A gantry is guided along one granite rail by an air bearing that vacuum holds to the rail's side. This is that bearing's body. Datum: rail face, granite base at h 0, slider's middle.

- Rail face: 836 mm long, 120 mm high; the gantry moves 456 mm between its buffers, centred on it; when struck, the buffers give up to 12 mm more
- The gantry pulls off the rail with up to 580 N at full acceleration; in a harder stop, or without vacuum, buttons on the gantry catch it on the rail's far side after 0.3 mm
- A flexure bolts on 29.5 mm from the rail face: M5 at y ±33, h 43 and 63
- Room: h 14 to 110
- Porous carbon bars 13 x 3.5 mm are available, cut to length
- Air at 5.5 bar and vacuum 80 kPa below atmosphere arrive from above, 9.5 mm from the rail face, at y -21 and 21, on M5 fittings
- Air gap 6 to 9 µm
- 40 a year

The longest body that stays on the rail between the buffers is 836 - 456 = 380 mm. It is 93 mm high, from h 16 to 109. A struck buffer lets it run up to 12 mm past the rail's end; the vacuum pocket stops 14 mm short of the body's ends, so it stays covered.

Carbon strips run along the upper and lower edges. Between them lies a vacuum pocket of 352 x 60 mm, which pulls with 352 x 60 x 0.08 = 1,690 N, nearly three times the 580 N. The strips carry that at 1,690 / 9,880 = 0.17 MPa, about a third of the supply pressure. Beside each strip, a 1.5 mm groove open at both ends vents the escaping air, and a 2 mm land keeps it out of the pocket.

A slot behind each strip spreads the air. Two bores, from above and below, meet and feed both strips from one fitting; a plug closes the lower one.

The body is milled from aluminium plate and left bare. The carbon is then bonded in, and carbon and land are ground and lapped as one face.

The strips' long sides and ends lie free of the body: 2,750 mm² on each strip, over half of its 4,940 mm² running face. Left bare, they would leak air that should feed the gap, so a thin coat of epoxy seals them before the strips are bonded in. The strips' backs stay bare, to take in the air.

The part in CadQuery (millimetres):

```python
"""Guide slider. Floats on the rail's face, at x = 66, on two carbon strips; z = 0 is the granite base, y = 0 the slider's middle. 
In a stop that pulls harder than the vacuum, or without vacuum, buttons on the gantry catch it on the rail's far side."""

import cadquery as cq

PITCH = {3: 0.5, 4: 0.7, 5: 0.8, 6: 1, 8: 1.25, 10: 1.5, 16: 2}
RAIL_X = 562
CARBON_GLUE = 0.05
RING_T = 3.5
RING_LEDGE = 2.5
VENT_W = 1.5
LAND_W = 2
BEAM_LEFT = -532
END = 496
RAIL_E = RAIL_X - END
SLIDER_SCREWS = [(y, h) for y in (-33, 33) for h in (43, 63)]
SLIDER_L, SLIDER_H0, SLIDER_H1, YAW_GAP = 380, 16, 109, 0.5  # YAW_GAP: from the end of the gantry's beam to the slider's back, so that the beam can yaw
SLIDER_E, SLIDER_H = -BEAM_LEFT - END + YAW_GAP, (SLIDER_H0 + SLIDER_H1) / 2
GUIDE_W, SUCTION_L, GUIDE_PORT_Y = 13, 352, 21
GUIDE_ROWS = (SLIDER_H0 + GUIDE_W / 2, SLIDER_H1 - GUIDE_W / 2)
RISER_E = 56.5


def drilled(body, plane, points, d, depth):
    """Holes from a workplane; depth is signed along its normal."""
    return body.cut(plane.pushPoints(points).circle(d / 2).extrude(depth))


def tapped(body, plane, points, m, depth):
    """A blind thread, with its core hole three pitches deeper. A thread that goes through is drilled at its size."""
    body = drilled(body, plane, points, m, depth)
    return drilled(body, plane, points, m - PITCH[m], depth + 3 * PITCH[m])


GUIDE_PORTS = [(RISER_E, -GUIDE_PORT_Y), (RISER_E, GUIDE_PORT_Y)]  # pressure, vacuum
GUIDE_PLUG = (RISER_E - 0.1, -GUIDE_PORT_Y)  # lower end of the bore that feeds the lower strip; a plug closes it

face = cq.Workplane("YZ", origin=(RAIL_E, 0, 0))
back = cq.Workplane("YZ", origin=(SLIDER_E, 0, 0))
top = cq.Workplane("XY", origin=(0, 0, SLIDER_H1))
bottom = cq.Workplane("XY", origin=(0, 0, SLIDER_H0))
seat, pocket = GUIDE_W + VENT_W, SLIDER_H1 - SLIDER_H0 - 2 * (GUIDE_W + VENT_W + LAND_W)

slider = back.center(0, SLIDER_H).rect(SLIDER_L, SLIDER_H1 - SLIDER_H0).extrude(RAIL_E - SLIDER_E)

# the vent groove beside each strip is open at both ends; epoxy seals the strip's long sides and ends
slider = slider.cut(
    face.pushPoints([(0, SLIDER_H0 + seat / 2), (0, SLIDER_H1 - seat / 2)])
    .rect(SLIDER_L, seat)
    .extrude(-RING_T - CARBON_GLUE)
)
slider = slider.cut(
    face.pushPoints([(0, h) for h in GUIDE_ROWS])
    .slot2D(SLIDER_L - 2 * RING_LEDGE, GUIDE_W - 2 * RING_LEDGE)
    .extrude(-RING_T - 1.5)
)
slider = slider.cut(
    face.center(0, SLIDER_H).rect(SUCTION_L, pocket).extrude(-0.5).edges("|X").fillet(4)
)

slider = tapped(slider, back, SLIDER_SCREWS, 5, 11)
slider = drilled(slider, top, GUIDE_PORTS, 5, -5)
slider = drilled(slider, bottom, [GUIDE_PLUG], 6, 7)
for plane, (x, y), d, depth, row in (
    (top, GUIDE_PORTS[0], 4.2, -44, GUIDE_ROWS[1]),
    (bottom, GUIDE_PLUG, 5, 50, GUIDE_ROWS[0] + 1.5),
    (top, GUIDE_PORTS[1], 4.2, -28, SLIDER_H1 - 25),
):
    slider = drilled(slider, plane, [(x, y)], d, depth)
    slider = drilled(slider, face, [(y, row)], 2.5, x - RAIL_E)

result = slider
```
